A robot lifts up to 120 kg of cartons with a flat vacuum gripper, and this is its body. From the centre, six M10 screws on a Ø125 mm circle, put in from below, hold it to a rotary air coupling on top. Four vacuum pumps, each 80 x 40 mm with M4 screws 66 mm apart, stand on it at (±82, ±165), and each sucks on its own quarter of the suction holes through an M12 fitting at (±210, ±135). A carton sensor, which looks down past the edge, stands on it at (-252, 110) with two M4 screws 26 mm apart along y. Underneath, a perforated sheet is bedded on liquid gasket and screwed on; its forty suction holes lie at x ±36, ±82, ±128, ±174 and ±220, y ±88 and ±144. The vacuum is 0.6 bar, and moves reach about 1 g sideways. Its weight counts against the payload. 300 a year.

The body is a manifold and a beam at once, and it must be light. It is milled from 50 mm plate of aluminium 6061-T6, faced to 44 mm and then cut almost all from below, so the pockets need one set-up.

Four separate chambers, 226 x 106 mm and 32 mm deep, each cover ten suction holes and one pump's port. A leak in one chamber then costs one quarter of the grip. The 12 mm roof gives the M12 fittings a full thread and keeps the pumps' M4 holes blind, so they can't leak.

The middle stays solid for the six M10 screws. Their heads are sunk 28 mm from below, which leaves 16 mm of metal under them. Two windows of 104 x 110 mm remove weight beside the screws; the body comes to about 12 kg. Walls 17 mm wide round the rim carry most of the sheet's screws. The outer edges are broken by 0.5 mm and the part is anodised.

CAD program (build123d, mm):

```python
"""Gripper body."""

from collections import namedtuple
from math import cos, radians, sin
from build123d import *

EDGE_BREAK = 0.5
PITCH = {3: 0.5, 4: 0.7, 5: 0.8, 6: 1, 8: 1.25, 10: 1.5, 12: 1.75, 16: 2, 20: 2.5}
CLEAR = {3: 3.4, 4: 4.5, 5: 5.5, 6: 6.6, 8: 9, 10: 11, 12: 13.5, 16: 17.5, 20: 24}
Holes = namedtuple("Holes", "plane spots d depth tapped drilled", defaults=[False, 0])  # into the plane, against its normal; drilled: a way beyond the thread
CENTRE = [(0, 0)]
WAYS = {"+X": (1, 0, 0), "-X": (-1, 0, 0), "+Y": (0, 1, 0), "-Y": (0, -1, 0), "+Z": (0, 0, 1), "-Z": (0, 0, -1)}


def facing(way, x=0, y=0, z=0):
    """The plane through a point that looks that way; its x is the piece's X, or Y on an end face."""
    return Plane((x, y, z), x_dir=WAYS["+Y" if "X" in way else "+X"], z_dir=WAYS[way])


def polar(radius, angle):
    return radius * cos(radians(angle)), radius * sin(radians(angle))


def circle_of(d, count, first=0):
    return [polar(d / 2, first + 360 * k / count) for k in range(count)]


def grid(xs, ys):
    return [(x, y) for x in xs for y in ys]


def both(*sizes):
    return [side * size for size in sizes for side in (-1, 1)]


FLANGE_BOLTS = circle_of(125, 6, 30)
GRIP_W = 520
GRIP_D = 380
GRIP_H = 44
GRIP_SKIN = 12
CHAMBERS, CHAMBER_SIZE = grid(both(130), both(120)), (226, 106)
GRIP_WINDOWS, WINDOW_SIZE = grid(both(168), [0]), (104, 110)
SIEVE_BOLTS = grid((-250, -100, 100, 250), (-181, 0, 181))
VACUUM_PORTS = grid(both(210), both(135))
EJECTORS = grid(both(82), both(165))
SENSOR_AT = (-252, 110)


def oblong(plane, width, height, radius, spots=CENTRE, turn=0):
    with BuildSketch(plane) as sketch:
        with Locations(*spots):
            RectangleRounded(width, height, radius, rotation=turn)
    return sketch.sketch


def discs(plane, d, spots=CENTRE):
    with BuildSketch(plane) as sketch:
        with Locations(*spots):
            Circle(d / 2)
    return sketch.sketch


def drill(*patterns):
    """Plain holes, or threads at their major diameter with the tap drill three pitches deeper."""
    for holes in patterns:
        extrude(discs(holes.plane, holes.d, holes.spots), -holes.depth, mode=Mode.SUBTRACT)
        if holes.tapped:
            extrude(discs(holes.plane, tap_drill(holes.d), holes.spots), -max(holes.depth + 3 * PITCH[holes.d], holes.drilled), mode=Mode.SUBTRACT)


def tap_drill(d):
    return round(d - PITCH[d] + 0.01, 1)


def break_edges(plate, size=EDGE_BREAK):
    """Chamfers the outline and the windows of a plate on both faces."""
    levels = plate.edges().group_by(Axis.Z)
    chamfer(levels[0] + levels[-1], size)


def shifted(spots, *centres):
    return [(x + u, y + v) for u, v in centres for x, y in spots]


GRIP_UNDER = facing("-Z", z=-GRIP_H)
GRIP_HOLES = [Holes(GRIP_UNDER, FLANGE_BOLTS, 17.5, GRIP_H - 16), Holes(GRIP_UNDER.offset(16 - GRIP_H), FLANGE_BOLTS, CLEAR[10], 16)]
EJECTOR_BOLTS, SENSOR_BOLTS = grid(both(33), [0]), grid([0], both(13))
SIEVE_TAPS, PORT_TAPS = Holes(GRIP_UNDER, SIEVE_BOLTS, 6, 11, True), Holes(facing("+Z"), VACUUM_PORTS, 12, GRIP_SKIN, True)
EJECTOR_TAPS = Holes(facing("+Z"), shifted(EJECTOR_BOLTS, *EJECTORS) + shifted(SENSOR_BOLTS, SENSOR_AT), 4, 7.5, True)

with BuildPart() as body:
    extrude(oblong(GRIP_UNDER, GRIP_W, GRIP_D, 8), -GRIP_H)
    extrude(oblong(GRIP_UNDER, *WINDOW_SIZE, 12, GRIP_WINDOWS), -GRIP_H, mode=Mode.SUBTRACT)
    break_edges(body)
    extrude(oblong(GRIP_UNDER, *CHAMBER_SIZE, 12, CHAMBERS), GRIP_SKIN - GRIP_H, mode=Mode.SUBTRACT)
    drill(*GRIP_HOLES, SIEVE_TAPS, PORT_TAPS, EJECTOR_TAPS)

result = body.part
```
